When a prosthetic hand's motor stops, this shaft must hold the grip in either direction. Heights are from the underside of its 10 mm bore bearing, which is 3 mm wide.

- Locks in a hardened race of 14 mm bore with six needle rollers, 2 x 4.8 mm, in three pairs. They lie from 6.1 to 1.3 mm below the datum and must not climb. A 1.8 mm coil spring parts each pair.
- The motor's cage, 10.7 mm inside, has three windows 8.2 mm wide. Its prongs push the rollers free, then drive the shaft through them.
- The foot is steadied in a 3 mm bore, from 6.4 to 15.6 mm below.
- Drives a bevel gear that starts 3.5 mm above: a 4.1 mm round seat with flats 3.2 mm apart, 1.9 mm deep, then a 3 mm bore up to 3.1 mm.
- Holds 0.67 N m at worst. Thin oil.
- 1,500 a year.

Three rollers hold at a time, one from each pair. With ramps at 6.5° to the race, each carries 670/(3 × 7 × tan 3.25°) = 560 N. Over its 4.4 mm of full length that gives about 2,150 MPa on the ramp, so the cam is case-hardened 16MnCr5 with ground ramps. At its nominal angle the wedge holds if friction exceeds tan 3.25° = 0.057.

Three ribs, 2.4 mm wide, stand between the ramps. The cage pushes a roller against a rib to drive. A 2 mm slot through each rib holds the spring at half the rollers' height. Above them a 13.4 mm flange keeps the rollers in place.

Everything is in one piece, so the cam, the bearing seat and the 2.97 mm foot stay in line. A 0.5 mm fillet joins the foot to the cam.

The gear is driven by flats 3.1 mm apart on a 4 mm neck. Even a 3.1 mm circle within them would see only 16 × 670/(π × 3.1³) = 115 MPa.

The model, in CadQuery:

```python
"""Lock shaft. The cam of the back lock; its flange keeps the rollers down. z runs up from the end of the foot; the underside of the bearing is at z = 13.1."""

import math
import cadquery as cq

CLOSE = 0.03
SNUG = 0.006
FLOAT = 0.1  # end play of wheels and hubs
EDGE = 0.2  # broken edge
LEAD = 0.3  # lead-in chamfer
GEAR_RING_TOP = 68
ROLLER_D, ROLLER_L, ROLLER_OFFSET, WEDGE = 2, 4.8, 2.7, 6.5  # the offset from the middle of the rib, and the angle between ramp and race
CAM_RIB_W = 2.4
CAM_GAP = 1.8
LOCK_SPRING_D = 1.8
LOCK_BORE = 14
LOCK_CAGE_BASE = 3.7
LOCK_PILOT_D = 3
LOCK_PILOT_L = 7
LOCK_PILOT_FILLET = 0.5
LOCK_FLANGE_D = 13.4
LOCK_FLANGE_T = 1.2
CROSS_Z = 90.5
BEARING_BORE = 10
BEARING_W = 3
BEARING_SHOULDER_D = 11.6
MITRE_MOUNT = 6.1
MITRE_L = 3.1
MITRE_BORE, MITRE_SEAT_D, MITRE_FLATS, MITRE_SEAT_L = 3, 4, 3.1, 1.9  # the bore centres the gear, and two flats drive it


def polar(radius, angle):
    return radius * math.cos(math.radians(angle)), radius * math.sin(math.radians(angle))


def thirds(first):
    return [first + 120 * k for k in range(3)]


LOCK_SLOT_W = LOCK_SPRING_D + 2 * FLOAT
LOCK_CAGE_Z = GEAR_RING_TOP + BEARING_W
LOCK_ROLLER_Z = LOCK_CAGE_Z + LOCK_CAGE_BASE + FLOAT
LOCK_FLANGE_Z, LOCK_PILOT_Z = LOCK_ROLLER_Z + ROLLER_L + FLOAT, LOCK_ROLLER_Z - LOCK_PILOT_L
LOCK_BEARING_Z = LOCK_FLANGE_Z + LOCK_FLANGE_T
MITRE_Z = CROSS_Z - MITRE_MOUNT


def roller_spot(race):
    """The centre of a wedged roller."""
    return math.sqrt((race - ROLLER_D) ** 2 / 4 - ROLLER_OFFSET**2), ROLLER_OFFSET


def ramp(race):
    """The way that the ramp under that roller faces, and its distance from the axis."""
    x, y = roller_spot(race)
    return math.degrees(math.atan2(y, x)) - WEDGE, (race - ROLLER_D) / 2 * math.cos(math.radians(WEDGE)) - ROLLER_D / 2


def cam_d(race):
    return race - 2 * CAM_GAP


def outside_of_cam(race, length):
    """What is milled away round the cam; the tops of the ribs stay as turned."""
    (way, height), body, half = ramp(race), cam_d(race) / 2, CAM_RIB_W / 2
    foot = (height - polar(half, way)[1]) / polar(1, way)[0]
    end = way + math.degrees(math.acos(height / body))
    back = ROLLER_D / 2 * math.tan(math.radians((90 - way) / 2))
    dx, dy = polar(back, way + 90)

    outline = cq.Workplane("XY").circle(LOCK_FLANGE_D).moveTo(*polar(body, -end))
    for a in thirds(0):
        def turned(x, y):
            radius, angle = math.hypot(x, y), math.degrees(math.atan2(y, x))
            return polar(radius, angle + a)

        outline = (
            outline.lineTo(*turned(foot + dx, -half - dy))
            .tangentArcPoint(turned(foot + back, -half), relative=False)
            .lineTo(*turned(race / 2, -half))
            .lineTo(*turned(race / 2, half))
            .lineTo(*turned(foot + back, half))
            .tangentArcPoint(turned(foot + dx, half + dy), relative=False)
            .lineTo(*polar(body, a + end))
            .threePointArc(polar(body, a + 60), polar(body, a + 120 - end))
        )
    return outline.close().extrude(length)


def slot_floor(race):
    """The spring lies a little outside the middle of its rollers, clear of the ramps."""
    return roller_spot(race)[0] - LOCK_SPRING_D / 2 + 2 * FLOAT


def spring_slots(race, roller_z):
    """One through each rib, at half the height of the rollers."""
    slot = (
        cq.Workplane("XY")
        .box(race, race, LOCK_SLOT_W, centered=(False, True, False))
        .translate((slot_floor(race), 0, roller_z + (ROLLER_L - LOCK_SLOT_W) / 2))
    )
    return [slot.rotate((0, 0, 0), (0, 0, 1), a) for a in thirds(0)]


def turned_shaft():
    cam, seat, mitre = (z - LOCK_PILOT_Z for z in (LOCK_ROLLER_Z, LOCK_BEARING_Z, MITRE_Z))
    pilot, journal, neck, nose = LOCK_PILOT_D - CLOSE, BEARING_BORE + SNUG, seat + BEARING_W - FLOAT, MITRE_BORE - CLOSE
    return (
        cq.Workplane("XZ")
        .moveTo(0, 0)
        .lineTo(pilot / 2 - LEAD, 0)
        .lineTo(pilot / 2, LEAD)
        .lineTo(pilot / 2, cam - LOCK_PILOT_FILLET)
        .tangentArcPoint((pilot / 2 + LOCK_PILOT_FILLET, cam), relative=False)
        .lineTo(LOCK_FLANGE_D / 2, cam)
        .lineTo(LOCK_FLANGE_D / 2, seat - LEAD)
        .lineTo(BEARING_SHOULDER_D / 2, seat - LEAD)
        .lineTo(BEARING_SHOULDER_D / 2, seat)
        .lineTo(journal / 2, seat)
        .lineTo(journal / 2, neck - LEAD)
        .lineTo(journal / 2 - LEAD, neck)
        .lineTo(MITRE_SEAT_D / 2, neck)
        .lineTo(MITRE_SEAT_D / 2, mitre + MITRE_SEAT_L)
        .lineTo(nose / 2, mitre + MITRE_SEAT_L)
        .lineTo(nose / 2, mitre + MITRE_L - EDGE)
        .lineTo(nose / 2 - EDGE, mitre + MITRE_L)
        .lineTo(0, mitre + MITRE_L)
        .close()
        .revolve(360, (0, 0), (0, 1))
    )


outside_of_flats = (
    cq.Workplane("XY", origin=(0, 0, MITRE_Z - FLOAT - LOCK_PILOT_Z))
    .circle(LOCK_FLANGE_D)
    .rect(MITRE_FLATS, 2 * MITRE_SEAT_D)
    .extrude(MITRE_L)
)

result = turned_shaft().cut(outside_of_cam(LOCK_BORE, LOCK_FLANGE_Z - LOCK_PILOT_Z))
for slot in spring_slots(LOCK_BORE, LOCK_PILOT_L):
    result = result.cut(slot)
result = result.cut(outside_of_flats)
```
